- Seals a plastic encoder cover to a flat aluminium bracket, to IP65, at up to about 91 °C with oil mist outside.
- Coordinates in mm from the shaft axis.
- When the screws are tight, steel spacers hold the two faces exactly 0.8 mm apart.
- Spacers, 3.5 mm diameter, cross the joint at (-17.1, 10), (10.8, -17.1), (-17.1, -10.8) and (17.1, 10.8). Water can reach them along their screws.
- Cover opening: 34.6 mm diameter, joined at the top by a bay 11.6 mm wide that reaches y = 18.3 with 1.5 mm corners. Leave it free.
- Room: x within ±20.5, y from -20.5 to 21.
- Stay clear of screw washers, 6 mm diameter, at (-16.7, 16.7) and (16.7, -16.7), and of 5 mm key ways at (16.26, 16.26) and (-16.26, -16.26).
- One per motor, 120,000 motors a year.

Since spacers fix the gap, the rubber itself must provide the squeeze. A flat sheet of 0.8 mm would only just touch, and a thicker one would load the plastic cover over its whole rim. I therefore mould a 0.8 mm sheet with a bead 0.2 mm high and 0.6 mm wide, so that the pressure falls on one narrow line.

The bead has to run inside the spacers, because water may come down their screws. The nearest spacer's edge is 18.06 mm from the axis and the opening's edge 17.3 mm. The bead lies between 17.4 and 18.0 mm, which just fits, and it follows the bay at the same 0.1 mm inset.

Nitrile resists the oil. The sheet spreads over the whole joint face, and its four 3.5 mm holes locate it on the spacers. Two corners are cut away for the washers and two recessed for the key ways.

The part in CadQuery (millimetres):

```python
"""Cover gasket."""

import cadquery as cq

FRAME = 40
HALF = FRAME / 2
RECESS = 12.4
RECESS_R = 3.8
REAR_HALF, REAR_TOP, REAR_RECESS, REAR_CORNER_R = 19.7, 20.7, 13.7, 1
DRUM_R, SCREW_BOSS_R = 20, 2.9
SCREW_OUT, SCREW_HIGH, SCREW_LOW = 17.1, 10, 10.8
COVER_SCREWS = [(-SCREW_OUT, SCREW_HIGH), (SCREW_LOW, -SCREW_OUT), (-SCREW_OUT, -SCREW_LOW), (SCREW_OUT, SCREW_LOW)]
GASKET_GAP = 0.8
BEAD_W, BEAD_H, BEAD_INSET = 0.6, 0.2, 0.1  # runs inside the screws
COVER_BORE = 34.6
LOFT_HALF, LOFT_TOP, LOFT_R = 5.8, 18.3, 1.5  # the bay at the top of the opening
LIMITER_D = 3.5
NOTCH, NOTCH_R = 12.8, 2.6


def outline(corners, height):
    """A prism through corners (x, y, radius)."""
    prism = cq.Workplane("XY").polyline([c[:2] for c in corners]).close().extrude(height)
    for x, y, radius in corners:
        if radius:
            prism = prism.edges(cq.selectors.NearestToPointSelector((x, y, height / 2))).fillet(radius)
    return prism


def rear_corners():
    """The section in which bracket, gasket and cover meet."""
    h, r = REAR_HALF, REAR_CORNER_R
    return [(h, -h, r), (h, REAR_RECESS, 0.9), (RECESS, REAR_RECESS, RECESS_R), (RECESS, REAR_TOP, r),
            (-h, REAR_TOP, r), (-h, -REAR_RECESS, 0.9), (-RECESS, -REAR_RECESS, RECESS_R), (-RECESS, -h, r)]


def rear_prism(height):
    """That section with its drum and two screw bosses, drawn up from z = 0."""
    drum = cq.Workplane("XY").circle(DRUM_R).extrude(height)
    bosses = cq.Workplane("XY").pushPoints(COVER_SCREWS[:2]).circle(SCREW_BOSS_R).extrude(height)
    return outline(rear_corners(), height).union(drum).union(bosses)


def notches(height):
    """The cover's two corners that are cut away round the bracket screws, each beside a screw boss."""
    def corners(screw):
        side, far, boss = HALF + 0.3, HALF + 5, screw + SCREW_BOSS_R - 0.1
        return [(-NOTCH, far, 0), (-far, far, 0), (-far, screw - 1, 0), (-side, screw - 1, 0), (-side, boss, SCREW_BOSS_R + 0.3), (-NOTCH, boss, NOTCH_R)]

    return [outline(corners(SCREW_HIGH), height), outline([(y, x, r) for x, y, r in corners(SCREW_LOW)], height)]


def cover_inside(height, grow=0):
    loft = (
        cq.Workplane("XY")
        .box(2 * (LOFT_HALF + grow), LOFT_TOP + grow, height, centered=(True, False, False))
        .edges("|Z")
        .fillet(LOFT_R + grow)
    )
    return cq.Workplane("XY").circle(COVER_BORE / 2 + grow).extrude(height).union(loft)


def make_cover_gasket():
    bead = cover_inside(BEAD_H, BEAD_INSET + BEAD_W).cut(cover_inside(BEAD_H, BEAD_INSET))
    gasket = rear_prism(GASKET_GAP)
    for notch in notches(GASKET_GAP):
        gasket = gasket.cut(notch)
    holes = cq.Workplane("XY").pushPoints(COVER_SCREWS).circle(LIMITER_D / 2).extrude(GASKET_GAP)
    return (
        gasket
        .cut(cover_inside(GASKET_GAP))
        .cut(holes)
        .union(bead.translate((0, 0, GASKET_GAP)))
    )


result = make_cover_gasket()
```
